Samples enter a titration cell by syringe through a side port that rises at 35 degrees, and this part carries the port's septum. From the mouth of the port's ground socket, 18.8 mm across and tapering 1:10 over 17 mm, the reagent's surface lies 32.5 mm down the axis, and a needle 0.8 mm thick and 50 mm long must get below it. The septum, 12.5 mm across and 3 mm thick, is squeezed to 2.5 mm by a screw cap with an M14 x 1 thread 7 mm deep and a 2 mm roof, whose inside is 9.5 mm from the cap's open end. Needle drag reaches 4 N and a tight cap's torque an estimated 0.2 N m; the part meets iodine in methanol, is dried at 60 °C and is needed 1,500 times a year.

PTFE withstands iodine in methanol and won't seize in ground glass. It can't be injection-moulded in the ordinary way, so I turn it from rod.

Needle length decides how far it may stand out. The end is 9 mm above the port's mouth and the cap's top 13.5 mm, so 36.5 mm of needle goes past the mouth: 4 mm beyond the surface along the axis. The threaded end is 7.5 mm long, which leaves the cap 0.5 mm short of the shoulder, so that it tightens on the septum.

PTFE also slips on glass. A silicone O-ring, in a groove 15.4 mm across, is squeezed by a fifth and grips the socket. I estimate that it holds 20 N but only about 0.2 N m, so a tight cap may turn the plug; this is to be tested.

The needle passes a 3 mm hole, then a 10 mm bore that doesn't wipe the sample off it. The bore also lets the cone yield when PTFE swells more than glass in the oven.

CAD program (build123d, mm):

```python
"""Port plug."""

from build123d import *

RING_GLAND = 1.2
NS19 = (18.8, 17)
NEEDLE_D = 3
PORT_THREAD = 14
PORT_PITCH = 1
PORT_SHOULDER = 1.5
PORT_SPIGOT = 7.5
PORT_RING_Z = -10
PORT_GROOVE_W = 2
PORT_BORE = 10
LOW = (Align.CENTER, Align.CENTER, Align.MIN)
HIGH = (Align.CENTER, Align.CENTER, Align.MAX)


def rounded(points):
    """A face through (u, v) or (u, v, corner radius) points."""
    with BuildSketch() as face:
        Polygon(*[p[:2] for p in points], align=None)
        for u, v, radius in (p for p in points if len(p) == 3):
            fillet(face.vertices().sort_by_distance((u, v, 0))[0], radius)
    return face.sketch


def turned(profile):
    """The solid between a profile of (r, z) points and the z axis."""
    ends = [[(0, p[1])] if p[0] else [] for p in (profile[0], profile[-1])]
    with BuildPart() as solid:
        with BuildSketch(Plane.XZ):
            add(rounded(ends[0] + profile + ends[1]))
        revolve(axis=Axis.Z)
    return solid.part


def ring(d, bore, height, z=0):
    with BuildPart() as part:
        with BuildSketch(Plane.XY.offset(z)):
            Circle(d / 2)
            Circle(bore / 2, mode=Mode.SUBTRACT)
        extrude(amount=height)
    return part.part


def taper(joint, z):
    """Radius of a ground joint at z above its mouth."""
    return (joint[0] + z / 10) / 2


PORT_ROOT, PORT_GROOVE_D = PORT_THREAD / 2 - 0.8 * PORT_PITCH, 2 * (taper(NS19, PORT_RING_Z) - RING_GLAND)

top, length = PORT_SHOULDER + PORT_SPIGOT, NS19[1]
with BuildPart() as plug:
    add(turned([(taper(NS19, -length), -length), (taper(NS19, PORT_SHOULDER), PORT_SHOULDER), (PORT_ROOT, PORT_SHOULDER), (PORT_ROOT, PORT_SHOULDER + 2),
                (PORT_THREAD / 2, PORT_SHOULDER + 2), (PORT_THREAD / 2, top - 2.3), (PORT_ROOT, top - 1.5), (PORT_ROOT, top)]))
    Cylinder(NEEDLE_D / 2, top, align=LOW, mode=Mode.SUBTRACT)
    Cylinder(PORT_BORE / 2, length, align=HIGH, mode=Mode.SUBTRACT)  # the hollow cone yields when warm, and doesn't wipe the needle
    # PTFE slips on glass: the O-ring in this groove holds the plug against the cap's torque and the needle's drag
    add(ring(NS19[0], PORT_GROOVE_D, PORT_GROOVE_W, PORT_RING_Z - PORT_GROOVE_W / 2), mode=Mode.SUBTRACT)

result = plug.part
```
